The lower left corner of a solar panel rests in this folding arm. It works outdoors; we build 2,000 a year.

Datum: the arm's pivot, on the flat seat beneath it. Outward is away from the frame's middle.
- An M8 screw from below holds the arm at the pivot. It swings by 82 degrees.
- Two 8 mm stop pins, 13 mm inward and outward of the pivot, are pressed in and drop into the seat.
- A 6 mm locking pin rises from the seat, 35 mm inward.
- The panel's edge comes in from up the slope and ends up to 834 mm outward. Frameless panels are up to 8 mm thick.
- M8 hand screws from below, 411, 472 and 841 mm outward, press on the edge with up to 650 N, through pads 18 mm wide and 5 mm thick. The last one must hold the end of the longest panels.
- For framed panels, hooks with a 3.5 mm slot grip the arm's sunward edge.
- The panel's straps sit in two slots in the sunward face, 5 mm wide, from 74 to 106 mm inward and from 806 to 836 mm outward. Their middle line is 15 mm down the slope from the pivot.
- A soft cap, 2 mm thick, covers each end of the arm. Its two plugs are pressed 8 mm deep into hollows in the arm.

Wind gives 94 N and the panel's weight 61 N, both 472 mm outward.

Wind and weight bend the arm with at most (94 + 61) x 0.472 = 73 N m, and each hand screw tries to spread it open. Both call for the same section along its whole length, so it is an extrusion in 6063-T6, anodised against the weather.

The section is a channel, 42 x 25 mm, open up the slope. It is 14 mm high inside: 5 mm of pad and up to 9 mm of glass. The lip over the glass is 3 mm thick, so the hooks' slots pass over it. The back web is 4.3 mm, as it takes the screws' moment of 650 N x 19 mm = 12 N m, and a gusset leads this into the lip.

The bed is 8 mm thick but hollow on both sides of a solid 12 mm core. Pivot thread, stop pins and hand screws all lie on this core and get full depth; the rest is kept light.

The arm is sawn to run from 121 mm inward to 852 mm outward, just past the outer strap slot. Two slots, 2 mm deep, are milled into its sunward face.

The last hand screw departs from the brief's 841 mm, as it would not hold the longest panels there. Its pad would cover only their last 2 mm and the screw's axis would be 7 mm past their end, so the swivelling pad would tip and load the very edge of the glass. This screw's thread and the hole above it in the lip are therefore 785 mm outward, where the whole pad lies under the glass, 40 mm short of its end, and its force passes clear of the outer strap slot. That slot leaves only 2.2 mm of metal at the lip's root. A screw in line with it would bend this with 650 N x 12 mm, spread over some 42 mm of length: 230 MPa, where 6063-T6 yields at 170 to 215 MPa. Clear of the slot, the 3 mm lip sees about 100 MPa.

CAD program (FreeCAD, mm):

```python
"""Lower arm left."""

import math
import FreeCAD as App
import Part
from FreeCAD import Vector

DOWEL_OVER = 0.1
ARM_REACH = 1220
ARM_WIDTH = 42
ARM_DEPTH = 25
ARM_BED = 8
ARM_LIP = 9
ARM_CHAMFER = 6
ARM_CAP = 2
ARM_WALL = 4.3
ARM_SKIN = 1.2
ARM_CORE = 12
LIP_THICK = 3
ARM_GUSSET = 6
ARM_HEEL = 6.5
ARM_STOP_R = 13
ARM_STOP_D = 8
INDEX_D = 6
LOWER_INDEX = 35
LOWER_PIVOT = 366
LOWER_INNER = 243
LOWER_SLOTS = [(260, 292), (1172, 1202)]
SLOT_WIDTH = 5
SLOT_U = -15
LIP_HOLE_D = 4
LOWER_SLOT_DEPTH = 2
THUMB_SCREWS_X = (777, 838, 1151)  # the last one's pad lies wholly under the longest panels, clear of the outer strap slot
THUMB_THREAD = 8  # fingers (0.8 N m) press with 650 N at most
ARM_STOPS = [(s * ARM_STOP_R, 0) for s in (1, -1)]
ARM_VOID_R = ARM_BED / 2 - ARM_SKIN
ARM_PLUG = [(-u, ARM_BED / 2) for u in (ARM_CORE / 2 + ARM_VOID_R, ARM_WIDTH / 2 - ARM_HEEL - ARM_VOID_R)]
SIDE = App.Rotation(Vector(1, 1, 1), 120)  # x to y, y to z, z to x
CENTRE = [(0, 0)]


def outline(*corners):
    """A polygon; a third number rounds that corner."""
    points = [Vector(c[0], c[1], 0) for c in corners]
    arcs, ends = [], []
    for i, c in enumerate(corners):
        p = points[i]
        r = c[2] if len(c) > 2 else 0
        if r > 0:
            back = (points[i - 1] - p).normalize()
            ahead = (points[(i + 1) % len(points)] - p).normalize()
            angle = back.getAngle(ahead) / 2
            t = r / math.tan(angle)
            middle = p + (back + ahead).normalize() * (r / math.sin(angle) - r)
            first, last = p + back * t, p + ahead * t
            arcs.append(Part.Arc(first, middle, last).toShape())
        else:
            first = last = p
            arcs.append(None)
        ends.append((first, last))
    edges = []
    for i, arc in enumerate(arcs):
        if arc:
            edges.append(arc)
        edges.append(Part.LineSegment(ends[i][1], ends[(i + 1) % len(ends)][0]).toShape())
    return Part.Face(Part.Wire(edges))


def slab(x0, x1, y0, y1, r=0):
    return outline((x0, y0, r), (x1, y0, r), (x1, y1, r), (x0, y1, r))


def stroke(width, a, b):
    """A round-ended rib or slot from point to point."""
    a, b = Vector(a[0], a[1], 0), Vector(b[0], b[1], 0)
    along = (b - a).normalize() * (width / 2)
    across = Vector(-along.y, along.x, 0)
    return Part.Face(Part.Wire([
        Part.LineSegment(a - across, b - across).toShape(),
        Part.Arc(b - across, b + along, b + across).toShape(),
        Part.LineSegment(b + across, a + across).toShape(),
        Part.Arc(a + across, a - along, a - across).toShape(),
    ]))


def holes(d, at, start, end):
    return [Part.makeCylinder(d / 2, end - start, Vector(x, y, start)) for x, y in at]


def arm_section():
    """A channel that opens toward +y. The thumb screws' pads press a laminate of up to 9 mm against its lip, or else the hooks that hold a framed panel."""
    half, c, wall, lip = ARM_WIDTH / 2, ARM_CHAMFER, ARM_WALL - ARM_WIDTH / 2, ARM_DEPTH - LIP_THICK
    return outline((c - half, 0), (half, 0, 0.5), (half, ARM_BED, 1), (wall, ARM_BED, 2), (wall, lip - ARM_GUSSET, 4), (wall + ARM_GUSSET, lip, 6),
                   (ARM_LIP, lip, 0.5), (ARM_LIP, ARM_DEPTH, 0.5), (c - half, ARM_DEPTH), (-half, ARM_DEPTH - c), (-half, c))


def arm_voids():
    """On both sides of the solid core that takes the threads; the web stands on a solid heel"""
    low, high, core, side = ARM_SKIN, ARM_BED - ARM_SKIN, ARM_CORE / 2, ARM_WIDTH / 2 - ARM_SKIN
    return [slab(core, side, low, high, 0.8), stroke(high - low, *ARM_PLUG)]


def arm_profile():
    return arm_section().cut(arm_voids()).Faces[0]


def make_lower_arm_right():
    start, end = LOWER_INNER + ARM_CAP - LOWER_PIVOT, ARM_REACH - ARM_CAP - LOWER_PIVOT
    thumbs = [(x - LOWER_PIVOT, 0) for x in THUMB_SCREWS_X]

    body = arm_profile().extrude(Vector(0, 0, end - start))
    body = body.transformed(App.Placement(Vector(start, 0, 0), SIDE).toMatrix())

    tools = holes(8, CENTRE, 0, ARM_BED)
    tools += holes(ARM_STOP_D, ARM_STOPS, 0, ARM_BED)
    tools += holes(INDEX_D + DOWEL_OVER, [(-LOWER_INDEX, 0)], 0, ARM_BED)
    tools += holes(THUMB_THREAD, thumbs, 0, ARM_BED)
    tools += holes(LIP_HOLE_D, thumbs, ARM_DEPTH - LIP_THICK, ARM_DEPTH)
    for a, b in LOWER_SLOTS:
        slot = stroke(SLOT_WIDTH, (a + SLOT_WIDTH / 2 - LOWER_PIVOT, SLOT_U), (b - SLOT_WIDTH / 2 - LOWER_PIVOT, SLOT_U))
        slot.translate(Vector(0, 0, ARM_DEPTH - LOWER_SLOT_DEPTH))
        tools.append(slot.extrude(Vector(0, 0, LOWER_SLOT_DEPTH)))
    return body.cut(tools)


piece = make_lower_arm_right()

result = piece.mirror(Vector(0, 0, 0), Vector(1, 0, 0))
Part.show(result)
```
